Fuses and a circuit board sit under an opening in a robot's deck. Design its lid.

The opening is 224 mm in x and 136 in y, and its centre is the datum. Eight M5 threads surround it, at x = ±121 and 0, y = ±77 and 0, without the one in the middle. A frame of sponge, 18 mm wide and 1.5 thick, will be stuck to the lid's underside. Washers 1 mm thick at the screws limit its squeeze.

Two rails stand on the deck with 268 mm between them. The lid comes off a few times a year, with a hex key, in a greenhouse where plants are misted. It carries nothing except a hand that leans on it now and then. Yearly need: 60.

The lid only has to stay flat, press on a seal and resist damp. A plain sheet does that: 5052-H32 aluminium, 2 mm thick, cut by laser with all its holes in one pass and powder-coated. It needs no bends, so nothing stands up between the rails.

It overlaps the opening by 18 mm all round, the full width of the sponge. That makes it 260 × 172 mm and leaves 4 mm to each rail. The corners have a radius of 10 mm, which spares hands when the lid is off.

The eight holes are 5.5 mm wide for M5 screws. Their centres are 9 mm in from the lid's straight sides, which leaves 6.25 mm of metal, and 5.8 mm at the rounded corners. As the washers take the screws' force, the sheet isn't drawn down into the sponge at each screw, and the seal ends at 1 mm there however hard it is tightened.

The part in FreeCAD (millimetres):

```python
"""Deck hatch. The opening's centre lies at y = -211, and z = 0 is the lid's underside."""

import FreeCAD as App
import Part
from FreeCAD import Vector

SHEET = 2  # the lid's thickness
HATCH_LAND = 18
DECK_HATCH = {"y": -211, "size": (224, 136)}
CLEAR = {2.5: 2.9, 3: 3.4, 4: 4.5, 5: 5.5, 6: 6.6, 8: 9}


def hatch_screws(hatch):
    x, y = ((side + HATCH_LAND) / 2 for side in hatch["size"])
    return [(i * x, hatch["y"] + j * y) for i in (-1, 0, 1) for j in (-1, 0, 1) if i or j]


hatch = DECK_HATCH
thick = SHEET

length, width = (side + 2 * HATCH_LAND for side in hatch["size"])
cover = Part.makeBox(length, width, thick, Vector(-length / 2, hatch["y"] - width / 2, 0))
corners = [e for e in cover.Edges if e.BoundBox.ZLength > thick / 2]
cover = cover.makeFillet(4 + HATCH_LAND / 3, corners)

holes = [Part.makeCylinder(CLEAR[5] / 2, thick + 2, Vector(x, y, -1)) for x, y in hatch_screws(hatch)]
cover = cover.cut(holes)

result = cover
Part.show(result)
```
